A sheet-metal connector box closes the back of a robot's base, and the joint must keep out splashed water and ceramic dust (IP54).

Heights are from the base's underside, widths from its centre line. The base's machined rear face is 160 mm high. Its opening runs from −148 to +148 mm and from 16 to 144 mm high, with 14 mm corners. The box is of 2 mm sheet. At the sides it has flanges out to ±183 mm. At top and bottom only the bare sheet edges meet the joint, at 156 to 158 and 4 to 6 mm.

Four screws sit at ±172 mm, 26 and 122 mm high. Round each is a steel ring, 13 mm across, that holds the box 1.3 mm off the base. Fitters open the box for service with the base upright. 2,000 a year.

Sheet edges seal poorly on hard rubber, and thin flanges bow between four screws. Soft closed-cell foam closes both with little force.

It is 2 mm thick and the rings set it to 1.3 mm, a squeeze of 35%. The fitter can't over-tighten it.

The outline runs from −183 to +183 mm and from 2 to 160 mm high, with 20 mm corners. The bottom sheet edge at 4 mm and the top one at 158 mm therefore each land 2 mm inside the foam's border. The opening copies the base's own, so nothing hangs into the cable space.

Four 13.5 mm holes clear the rings, which must touch metal on both sides.

The sheet is self-adhesive and stays on the upright base when the box comes off. It is laser cut in one piece, so there are no corner joints to leak and no tool to pay for.

The model, in FreeCAD:

```python
"""Box gasket, drawn lying flat: x runs across from the base's centre line, y is the height from its underside, z the foam's thickness."""

import FreeCAD as App
import Part
from FreeCAD import Vector

FOAM_T = 2


def grid(us, vs):
    return [(u, v) for u in us for v in vs]


BASE_H = 160
BASE_MOUTH = (-148, 148, 16, 144, 14)  # behind the connector box
BOX_SCREWS = grid((-172, 172), (26, 122))
BOX_FLANGE = 183
BOX_SHIM_OUTSIDE = 13


def prism(outline, thickness):
    """A block (u0, u1, v0, v1, radius) with its upright edges rounded."""
    u0, u1, v0, v1, radius = outline
    block = Part.makeBox(u1 - u0, v1 - v0, thickness, Vector(u0, v0, 0))
    return block.makeFillet(radius, [e for e in block.Edges if e.BoundBox.ZLength > thickness / 2])


def gasket(outline, thickness, holes, opening):
    d, places = holes
    tools = [Part.makeCylinder(d / 2, thickness, Vector(u, v, 0)) for u, v in places]
    return prism(outline, thickness).cut([prism(opening, thickness)] + tools)


result = gasket((-BOX_FLANGE, BOX_FLANGE, 2, BASE_H, 20), FOAM_T, (BOX_SHIM_OUTSIDE + 0.5, BOX_SCREWS), BASE_MOUTH)
Part.show(result)
```
